We need the upright wall for the front half of a bench robot's base cover. It stands on a flat octagonal base plate, 345 mm across the flats, and carries half of an octagonal lid, 332 mm across the flats, whose underside is 122.6 mm above the plate. Four fixing blocks on the plate face outward, 164.5 mm from the base's centre and 45° apart. Each has an M4 thread in the middle of its side of the octagon, 6.35 mm above the plate. The rear half of the cover meets this one at two opposite corners of the octagon and comes off separately for service. Loads are only those of handling. The wall is wiped with alcohol, gets splashed, and people touch its edges. 150 a year.

The wall has to follow four sides of an octagon, so I make it as one strip of 1.52 mm 5052-H32 sheet, laser-cut and folded three times by 45°. This alloy takes an inside radius equal to its thickness. No bending tool of its own is needed for 150 a year.

The inner faces lie 164.5 mm from the centre, flat against the blocks. One 4.5 mm hole in each side, 6.35 mm up, takes an M4 screw. The height is 122.6 mm, and the top edge is left plain so that the lid can be welded along it.

Each end stops 0.3 mm short of the inside corner, which keeps the two covers apart once they are coated. The end edges are broken by 0.3 mm before powder coating, because a coat runs thin on a sharp edge and hands touch this one. The laser would leave the lower edge just as sharp, and fingers meet it whenever the cover is lifted off the plate. So it is broken by 0.3 mm too, inside and outside, which leaves 0.92 mm of the sheet's thickness to stand on the plate.

CAD program (FreeCAD, mm):

```python
"""Front wall."""

import math
import FreeCAD as App
import Part
from FreeCAD import Vector

UP = Vector(0, 0, 1)
CLEARANCE = {1.6: 1.8, 2: 2.4, 2.5: 2.9, 3: 3.4, 4: 4.5, 5: 5.5, 6: 6.6}


def polar(r, angle, z=0):
    return Vector(r * math.cos(math.radians(angle)), r * math.sin(math.radians(angle)), z)


SKIN = 1.52
COVER_EDGE = 0.3  # the covers' open cut edges are brushed back so far before the powder coat
HALF = 12.7
SEAM = -22.5
PLATE_T = 15.88
BASE_AF, BASE_TOP, SEAM_GAP = 332, 140, 0.3
WALL_H = BASE_TOP - SKIN - PLATE_T


def folded(middle, thickness, radius):
    """The section of a folded sheet, from the corners of its middle line."""
    # the line runs counterclockwise, so these normals point out of the bends
    normals = [(b - a).cross(UP).normalize() for a, b in zip(middle, middle[1:])]
    bend = radius + thickness / 2
    edges, starts, ends = [], [], []
    for offset in (thickness / 2, -thickness / 2):
        point = middle[0] + normals[0] * offset
        starts.append(point)
        for corner, n1, n2 in zip(middle[1:-1], normals, normals[1:]):
            centre = corner - (n1 + n2) * (bend / (1 + n1.dot(n2)))
            r = bend + offset
            first, last = centre + n1 * r, centre + n2 * r
            halfway = centre + (n1 + n2).normalize() * r
            edges.append(Part.LineSegment(point, first).toShape())
            edges.append(Part.Arc(first, halfway, last).toShape())
            point = last
        end = middle[-1] + normals[-1] * offset
        edges.append(Part.LineSegment(point, end).toShape())
        ends.append(end)
    edges.append(Part.LineSegment(*starts).toShape())
    edges.append(Part.LineSegment(*ends).toShape())
    return Part.Face(Part.Wire(Part.sortEdges(edges)[0]))


def wall_line():
    """Half the octagon, from seam to seam."""
    corners = [polar((BASE_AF - SKIN) / 2 / math.cos(math.radians(SEAM)), 45 * k) for k in range(5)]
    short = SEAM_GAP + SKIN / 2 * math.tan(math.radians(-SEAM))
    for end, on in ((0, 1), (4, 3)):
        corners[end] += (corners[on] - corners[end]).normalize() * short
    return corners


wall = folded(wall_line(), SKIN, SKIN).extrude(UP * WALL_H)
holes = []
for a in (45 * k - SEAM for k in range(4)):
    holes.append(Part.makeCylinder(CLEARANCE[4] / 2, 2 * SKIN, polar(BASE_AF / 2, a, HALF / 2), polar(-1, a)))
wall = wall.cut(holes)

ends = [e for e in wall.Edges if abs(e.Length - WALL_H) < 0.001 and e.CenterOfMass.y < SKIN]
lower = [e for e in wall.Edges if e.CenterOfMass.z < 0.001]  # fingers lift the cover by this edge
wall = wall.makeChamfer(COVER_EDGE, ends + lower)

result = wall
Part.show(result)
```
